- Carries one end of a rodless air cylinder that clamps window sashes on a machine bed. The cylinder hangs between two cross members of the bed.
- Datum: the cylinder's flat base, at its centre line.
- Cylinder: 84 mm wide, 88 mm high. Two M6 screws, 60 mm apart across it, come down from above.
- Cross members: steel box tubes 40 mm wide, parallel to the cylinder, with their centres 66 mm to either side. Their undersides are 36 mm above the datum.
- Load: 1870 N along the cylinder, which one end may have to take alone. The clamp's tilting adds about 200 N up or down.
- Indoors, with wood dust.
- 120 a year.

The cylinder's base lies 36 mm below the tubes, so the part is a stirrup: a floor under the cylinder and a wall up to each tube. One strip of S235, laser-cut and folded twice, does that without joints at the corners.

The walls are centred under the tubes, 132 mm apart, and end flush with their undersides for welding. Inside they leave 126 mm. With an inner bend radius of 6 mm the floor is flat for 114 mm, so the 84 mm cylinder sits clear of the bends.

The strip is 50 mm wide and 6 mm thick. The push runs along the strip's width, its stiff direction. If one seat takes everything, each wall sees 935 N × 36 mm on 6 × 50² / 6 = 2500 mm³, or 13 MPa.

The 6 mm also gives the M6 screws one diameter of thread in the floor, enough for a 200 N pull. The two threads are tapped in a jig.

The part in CadQuery (millimetres):

```python
"""Clamp seat. A stirrup under two cross members."""

import cadquery as cq

BED_TOP = 800
CROSS_H = 60
CROSS_TOP = BED_TOP - 4
CROSS_X = (-1360, -1000, -356, -224, 172, 568, 964, 1360)
CLAMP_SCREWS = 60
CLAMP_Z, CLAMP_SEAT_T = BED_TOP - 100, 6

half, top = (CROSS_X[3] - CROSS_X[2] + CLAMP_SEAT_T) / 2, CROSS_TOP - CROSS_H - CLAMP_Z

inside = (
    cq.Workplane("XY")
    .box(2 * (half - CLAMP_SEAT_T), 50, top, centered=(True, True, False))
    .edges("|Y and <Z")
    .fillet(CLAMP_SEAT_T)
)
screws = (
    cq.Workplane("XY")
    .rarray(CLAMP_SCREWS, 1, 2, 1)
    .circle(6 / 2)
    .extrude(-CLAMP_SEAT_T)
)
stirrup = (
    cq.Workplane("XY", origin=(0, 0, -CLAMP_SEAT_T))
    .box(2 * half, 50, top + CLAMP_SEAT_T, centered=(True, True, False))
    .edges("|Y and <Z")
    .fillet(2 * CLAMP_SEAT_T)
    .cut(inside)
    .cut(screws)
)

result = stirrup
```
